Design the upper half of a sliding needle shield. A thumb pushes it 26 mm forward with up to 10 N, and it then covers a used needle for good.

Datum: needle axis, x forward, z up, shield at rest.
- Needle: 0.6 across, point at x = 22.7. It must end at least 2 inside after the slide, with 0.75 of play in the lock.
- Hub: a 2.4 barrel on the axis; its wings stick out sideways, top face at z = -0.5, front edge at x = 0, rear edge of their roots at x = -7. Its tubing, 2.2 across, runs back along the axis and out of the shield's rear.
- Lower half, in medical PP, joined to this one for good: two lugs from x = 0 to 1.8, 5.9 across, top at z = -0.4, with 0.8 holes 1.2 deep at x = 0.9, y = ±2.15. At the rear, where its top is at z = -1.4, is a socket with its floor at z = -2.9, 4.5 wide at x = -33.8, 6 wide from x = -37.2 to -41.2.

The locked shield takes 30 N of push-back. Nothing may rise above z = 5.6. 20 million a year.

To weld to the lower half it has to be the same medical PP, moulded with a straight pull.

The roof is an arch of 2.4 radius over a 2.7 bore, which clears the barrel by 0.15 a side. Its skirts end at z = -0.4, 0.1 above the wings and 0.1 below the needle's underside, so the needle is walled in from the sides. The roof ends at x = 1. After 26 mm the point lies 4.3 behind it, or 3.55 with the lock's play taken up.

Pegs hang from the nose lugs into the holes, and the thumb pad's walls reach down to the socket's floor. Welding at both places closes the frame round the wings. Made to the size of the holes and the socket, they would leave an ultrasonic shear joint nothing to melt. So the pegs are 1.0 across, 0.1 a side more than their holes, and inside the socket, below z = -1.4, the pad's walls stand out by about 0.2 a side. Lead-ins of 0.3 on the pegs and 0.6 on the walls let both find their places before the melting starts. Above the socket the pad's front stays at x = -33, where it meets the wing roots after 26 mm.

The pad stands 3.6 above the axis. Three ridges, with a hollow between the front two, give the thumb a hold. Inside it is hollow with 0.8 side walls, open at the back for the tubing, so that the pad is no thick lump that sinks or slows the cycle. The hollow starts at x = -33.8, so that the front wall above the bore is 0.8 thick too. A start at -34.6 would leave it 1.6, twice the side walls.

CAD program (CadQuery, mm):

```python
"""Shield."""

import math

import cadquery as cq

ROOT_L, WING_T, WING_Z = 7, 0.8, -0.9  # the wings lie under the needle, so that their slots do not open beside it
KEEL_W = 3.9
KEEL_H = 1.5
STROKE = 26
PLAY = 0.1
WALL = 0.8
BORE_D = 2.7
ROOF_R = 2.4
RIM_R = 2.7
RIM_L = 1
WINDOW_L = 7.3
WINDOW_H = 0.3
LUGS_W = 5.9
LUG_L = 1.8
LUG_TOP = 0.5
LUG_R = 0.4
PEG_D, PEG_L = 0.8, 1.2  # the holes' size
PEG_MELT, PEG_LEAD = 0.1, 0.3  # what the weld melts, a side, and the lead-in at the tip
GRIP_FRONT = -STROKE - ROOT_L
GRIP_MID = -37.2
GRIP_BACK = -41.2
PAD_W, PAD_TOP, PAD_DIP, RIDGE_W, RIDGE_H = 6, 3.6, 0.4, 0.6, 0.3
PAD_MELT, PAD_LEAD = 0.2, 0.6  # the same for the pad's walls inside the socket
CHANNEL_W = KEEL_W + 2 * PLAY
SKIRT_Z, RAIL_Z = WING_Z + WING_T / 2 + PLAY, WING_Z - WING_T / 2 - PLAY
BED_Z = RAIL_Z - KEEL_H


def arch(r, foot, back, front):
    """A bar along x, round above the axis, whose sides stand upright on the height foot."""
    return (
        cq.Workplane("YZ", origin=(back, 0, 0))
        .moveTo(r, 0)
        .threePointArc((0, r), (-r, 0))
        .lineTo(-r, foot)
        .lineTo(r, foot)
        .close()
        .extrude(front - back)
    )


def block(back, front, width, low, high):
    """A square bar along x, centred across the needle."""
    return cq.Workplane(origin=(back, 0, low)).box(front - back, width, high - low, centered=(False, True, False))


def grip_outline(z, inset=0):
    """The thumb pad seen from above, or the room inside its walls, which is open at the back."""
    nose, half, front, back = CHANNEL_W / 2 - inset, PAD_W / 2 - inset, GRIP_FRONT - inset, GRIP_BACK - inset
    return (
        cq.Workplane(origin=(0, 0, z))
        .polyline([(front, -nose), (front, nose), (GRIP_MID, half), (back, half), (back, -half), (GRIP_MID, -half)])
        .close()
    )


def grip_room():
    return grip_outline(BED_Z, WALL).extrude(PAD_TOP - PAD_DIP - WALL - BED_Z, taper=1)


def thumb_pad():
    """The top of the grip: three ridges, with a hollow and a flat between them. Its walls reach down into the base."""
    pad = grip_outline(SKIRT_Z).extrude(PAD_TOP - SKIRT_Z, taper=1)
    foot = grip_outline(RAIL_Z, -PAD_MELT).extrude(BED_Z - RAIL_Z).faces("<Z").edges().chamfer(PAD_LEAD)  # in the socket
    pad = pad.union(grip_outline(SKIRT_Z).extrude(RAIL_Z - SKIRT_Z)).union(foot)

    dip_front, dip_back = GRIP_FRONT - RIDGE_W, GRIP_MID + RIDGE_W / 2
    flat_front, flat_back = GRIP_MID - RIDGE_W / 2, GRIP_BACK + 2 * RIDGE_W
    slope = RIDGE_H / math.tan(math.radians(50))
    hollows = (
        cq.Workplane("XZ")
        .moveTo(dip_front, PAD_TOP)
        .threePointArc(((dip_front + dip_back) / 2, PAD_TOP - PAD_DIP), (dip_back, PAD_TOP))
        .close()
        .polyline([
            (flat_front, PAD_TOP),
            (flat_back, PAD_TOP),
            (flat_back + slope, PAD_TOP - RIDGE_H),
            (flat_front - slope, PAD_TOP - RIDGE_H),
        ])
        .close()
        .polyline([(GRIP_BACK, PAD_TOP), (GRIP_BACK, PAD_TOP - RIDGE_H), (GRIP_BACK + RIDGE_W, PAD_TOP)])
        .close()
        .extrude(PAD_W, both=True)
    )
    return pad.cut(hollows)


def lugs(low, high):
    """The two lugs beside the hub's nose, which close the wings' slots."""
    return block(0, LUG_L, LUGS_W, low, high).edges("|Z").fillet(LUG_R).cut(block(0, LUG_L, BORE_D, low, high))


def pegs():
    """They hang from the roof's lugs into the base's, and are welded there."""
    y = (LUGS_W + BORE_D) / 4
    return (
        cq.Workplane(origin=(0, 0, SKIRT_Z))
        .pushPoints([(LUG_L / 2, -y), (LUG_L / 2, y)])
        .circle(PEG_D / 2 + PEG_MELT)
        .extrude(-PEG_L)
        .faces("<Z")
        .edges()
        .chamfer(PEG_LEAD)
    )


def roof_room():
    """The hub's way, and the windows over the place where the wings lock."""
    return (
        arch(BORE_D / 2, BED_Z, GRIP_MID, RIM_L)
        .union(grip_room())
        .union(block(GRIP_FRONT, GRIP_FRONT + WINDOW_L, 2 * ROOF_R, SKIRT_Z, SKIRT_Z + WINDOW_H))
    )


shield = (
    arch(ROOF_R, SKIRT_Z, GRIP_MID, 0)
    .union(arch(RIM_R, SKIRT_Z, 0, RIM_L))
    .union(thumb_pad())
    .union(lugs(SKIRT_Z, LUG_TOP))
    .union(pegs())
    .cut(roof_room())
    .cut(block(GRIP_FRONT - WALL, GRIP_FRONT + WALL, PAD_W, BED_Z, RAIL_Z))  # clears the wall in front of the socket
)

result = shield
```
